A prosthetic ankle rocks through 21 degrees at each step on a single pin.

- The middle of the pin is fast in a steel lug, 12 mm wide, with a ground 12 mm H6 bore.
- Each end turns in a PTFE-lined bush, 12 mm bore and 15 mm long, centred 14.8 mm from the middle.
- A loose thrust washer, 1 mm thick with a 12.2 mm bore, lies against each side of the lug.
- The eyes that hold the bushes measure 45 mm over their outer faces. Nothing may stand out beyond them.
- The pin goes in from one side, before the bushes.
- Load across the pin: 3 kN each step, 7.1 kN once in a test.
- No lubrication; rain, mud and sweat reach it.
- Quantity: 3,000 a year.

Two fits on one nominal diameter decide this pin. The middle is 12.038 mm, a press fit in the lug. The ends are 11.97 mm, so that they turn freely in the bushes. A short taper joins them within the washer's 1 mm, so the bushes see only the journal.

Unlubricated bushes need a hard, smooth, rust-resistant surface: stainless steel 420, turned, hardened and ground.

With bushes at 14.8 mm and the lug's load spread over 12 mm, 7.1 kN bends the middle with 3.55 × 11.8 = 42 N m. A 6.5 mm bore leaves a section modulus of 155 mm³, hence 270 MPa, which hardened 420 carries. The bore takes out 29% of the weight.

The length is 44 mm, half a millimetre inside each eye, and 0.5 mm chamfers lead the pin in.

CAD program (CadQuery, mm):

```python
"""Pivot pin. Hollow, hardened and ground: a journal at each end, and a short taper up to the middle, which is pressed into the lug."""

import cadquery as cq

LUG_W = 12
PIN_D, PIN_PLAY, PIN_GRIP, PIN_BORE, PIN_L = 12, 0.03, 0.038, 6.5, 44  # its journals are under size, and its middle is a press fit in the lug
THRUST_T = 1
LEAD_IN = 0.5

journal, seat = (PIN_D - PIN_PLAY) / 2, (PIN_D + PIN_GRIP) / 2
pin = (
    cq.Workplane("XZ")
    .polyline([
        (PIN_BORE / 2, -PIN_L / 2),
        (journal, -PIN_L / 2),
        (journal, -(LUG_W / 2 + THRUST_T)),
        (seat, -LUG_W / 2),
        (seat, LUG_W / 2),
        (journal, LUG_W / 2 + THRUST_T),
        (journal, PIN_L / 2),
        (PIN_BORE / 2, PIN_L / 2),
    ])
    .close()
    .revolve(360, (0, 0, 0), (0, 1, 0))
    .faces("<Z or >Z")
    .edges()
    .chamfer(LEAD_IN)
)

result = pin
```
